To count how far each wheel of a small robot car has rolled, a slotted light barrier watches a part on the drive's inner shaft end. Design that part. Datum: the shaft's shoulder.

- Shaft: nylon, 5.4 mm round, 3.7 mm over two flats, 7.4 mm long from the shoulder.
- Light barrier: 5 mm gap, its middle 6 mm from the shoulder. It reaches down from the deck, and its beam passes 8 to 11 mm from the shaft's axis.
- The deck's underside is 12.5 mm above the axis. An opening there is 21 mm long and 7 mm wide.
- Ends of M3 screws stand 22.3 mm from the axis, to their middles.
- One turn of the wheel is 207 mm of travel; a pulse is wanted at least every 12 mm.
- It is pushed on by hand, must not creep along the shaft, and turns at 200 rpm.
- 40,000 a year.

207 mm at 12 mm a pulse needs at least 18 slots; I take 20, for 10.4 mm each. They are 1.45 mm wide on a 9.4 mm radius, where the bars between them are 1.5 mm, so light and dark last about equally long. Black ABS blocks the beam, and moulding gives slots and hub in one shot.

The disc is 25.5 mm across and 2 mm thick, which leaves 1.5 mm on each side in the barrier. Its rim just enters the opening in the deck.

A bare disc would wobble and could slide along the shaft. A 7.6 mm hub, 7 mm long with the disc, stops on the shoulder and so sets the disc's place. The socket is 0.1 mm larger than the shaft. Two ribs bite 0.1 mm into the flats and grip; two more touch the round sides by 0.03 mm and centre it. Ramps on the ribs let it go on by hand.

The model, in build123d:

```python
"""Encoder disc. The hub's end, which stops on the shaft's shoulder, is z = 0."""

import math
from build123d import *

CROSS_Y = 22.5
DISC_D, DISC_SLOTS, DISC_SLOT_W, DISC_SLOT_L, DISC_SLOT_R = 25.5, 20, 1.45, 3.2, 9.4
DISC_T = 2  # leaves 1.5 on each side in a 5 mm light fork
DRAFT = 1
SHAFT_D = 5.4
SHAFT_FLATS = 3.7
SHAFT_SHOULDER = 11
SOCKET_PLAY, RIB_D, RIB_RAMP = 0.1, 0.8, 1.5  # wheel and disc slide on up to the shaft's shoulders and hold by crush ribs
FLAT_BITE, ROUND_BITE = 0.1, 0.03  # a rib on each flat grips, and one on each round side centres
RIBS = [place for way in (1, -1) for place in ((0, way * ((SHAFT_FLATS + RIB_D) / 2 - FLAT_BITE)), (way * ((SHAFT_D + RIB_D) / 2 - ROUND_BITE), 0))]
LEAD_IN = 0.3
HUB_D = 7.6
DRIVE_Y = 39.5
DISC_FACE = DRIVE_Y - CROSS_Y + DISC_T / 2  # from the gearbox's middle, as SHAFT_SHOULDER is: the disc runs in the middle of the light barrier
UP = (Align.CENTER, Align.CENTER, Align.MIN)
DOWN = (Align.CENTER, Align.CENTER, Align.MAX)


def lean(height, degrees=DRAFT):
    """What a drafted wall loses over its height."""
    return height * math.tan(math.radians(degrees))


def flatted(diameter, flats):
    """A circle with two flats, which face +y and -y."""
    with BuildSketch(mode=Mode.PRIVATE) as outline:
        Circle(diameter / 2)
        Rectangle(diameter + 1, flats, mode=Mode.INTERSECT)
    return outline.sketch


def shaft_socket(depth):
    """The room for a TT shaft, up from z = 0: a lead-in, two flats and four crush ribs, each with a ramp."""
    with BuildPart(mode=Mode.PRIVATE) as socket:
        extrude(flatted(SHAFT_D + SOCKET_PLAY, SHAFT_FLATS + SOCKET_PLAY), depth)
        extrude(flatted(SHAFT_D + SOCKET_PLAY + 2 * LEAD_IN, SHAFT_FLATS + SOCKET_PLAY + 2 * LEAD_IN), LEAD_IN, taper=45)
        with Locations((0, 0, RIB_RAMP + LEAD_IN)), Locations(*RIBS):
            Cone(RIB_D / 4, RIB_D / 2, RIB_RAMP, align=DOWN, mode=Mode.SUBTRACT)
            Cylinder(RIB_D / 2, depth, align=UP, mode=Mode.SUBTRACT)
    return socket.part


length = DISC_FACE - SHAFT_SHOULDER
with BuildPart() as disc:
    Cone(HUB_D / 2, HUB_D / 2 + lean(length), length, align=UP)
    with BuildSketch(Plane.XY.offset(length)):
        Circle(DISC_D / 2)
        with PolarLocations(DISC_SLOT_R, DISC_SLOTS):
            Rectangle(DISC_SLOT_L, DISC_SLOT_W, mode=Mode.SUBTRACT)
    extrude(amount=-DISC_T)
    fillet(disc.faces().filter_by(GeomType.CONE).edges().filter_by(GeomType.CIRCLE).sort_by(Axis.Z)[-1], 0.5)
    add(shaft_socket(length), mode=Mode.SUBTRACT)

result = disc.part
```
